- Covers a lidar's cable and its gland on a robot's deck, against knocks and snagging.
- Datum: gland axis and deck top; forward is negative.
- The gland is 22 mm high and 22 mm across its corners.
- The cable, 6 mm thick, comes level from the lidar at 41 mm height and turns down into the gland.
- The lidar's round foot ends at −43 mm. A column's flange begins at +38 mm.
- The lidar's window starts 50 mm above the deck and must not be covered.
- The deck has two M4 threads, 10 mm deep, at (−9, ±35).
- No load but a knock or a careless hand. Rain; explosive gas, so the surface must not hold a static charge.
- 60 a year.

Sixty covers a year don't pay for a mould, and a folded steel box would need several bends and a welded round end. I print it in PA12 powder, which allows the closed shape in one piece and is tough enough for knocks. An antistatic paint keeps it from holding a charge, but only if it is earthed: it must also cover the tabs, where the steel screws' heads press on it and lead the charge to the deck.

The hood is 50 mm high, level with the lidar window's lower edge. Its top is 2.5 mm thick, so the cable passes 3.5 mm below it. It is 73 mm long and 56 wide, with 2 mm to the lidar's foot and 6 mm to the column's flange.

The front is open for the cable. The rear is almost a half circle, which leaves no corner to catch on, and the top edges are rounded by 2 mm.

Two tabs, 3 mm thick, stand out 14 mm at the sides with 4.5 mm holes. They put the screws outside the walls, where a key reaches them straight from above.

The part in CadQuery (millimetres):

```python
"""Cable hood. The gland's axis is at x = -156, y = 0, and the deck's top at z = 0."""

import cadquery as cq

CLEAR = {3: 3.4, 4: 4.5, 5: 5.5, 6: 6.6, 8: 9, 10: 11, 12: 13.5}  # ISO 273 clearance holes
HOOD_X, HOOD_W, HOOD_H, HOOD_TAB_X = (-197, -124), 56, 50, -165
HOOD_SCREWS = [(HOOD_TAB_X, -35), (HOOD_TAB_X, 35)]


def plan(inset, height):
    w = HOOD_W / 2 - inset
    return (
        cq.Workplane("XY")
        .center(sum(HOOD_X) / 2 - inset, 0)
        .rect(HOOD_X[1] - HOOD_X[0], 2 * w)
        .extrude(height)
        .edges("|Z and >X")
        .fillet(w - 4)
    )


tabs = (
    cq.Workplane("XY")
    .center(HOOD_TAB_X, 0)
    .rect(16, HOOD_W + 28)
    .extrude(3)
    .edges("|Z")
    .fillet(5)
)
screw_holes = cq.Workplane("XY").pushPoints(HOOD_SCREWS).circle(CLEAR[4] / 2).extrude(3)

hood = (
    plan(0, HOOD_H)
    .faces(">Z")
    .edges("not <X")
    .fillet(2)
    .union(tabs)
    .cut(plan(2.5, HOOD_H - 2.5))
    .cut(screw_holes)
)

result = hood
```
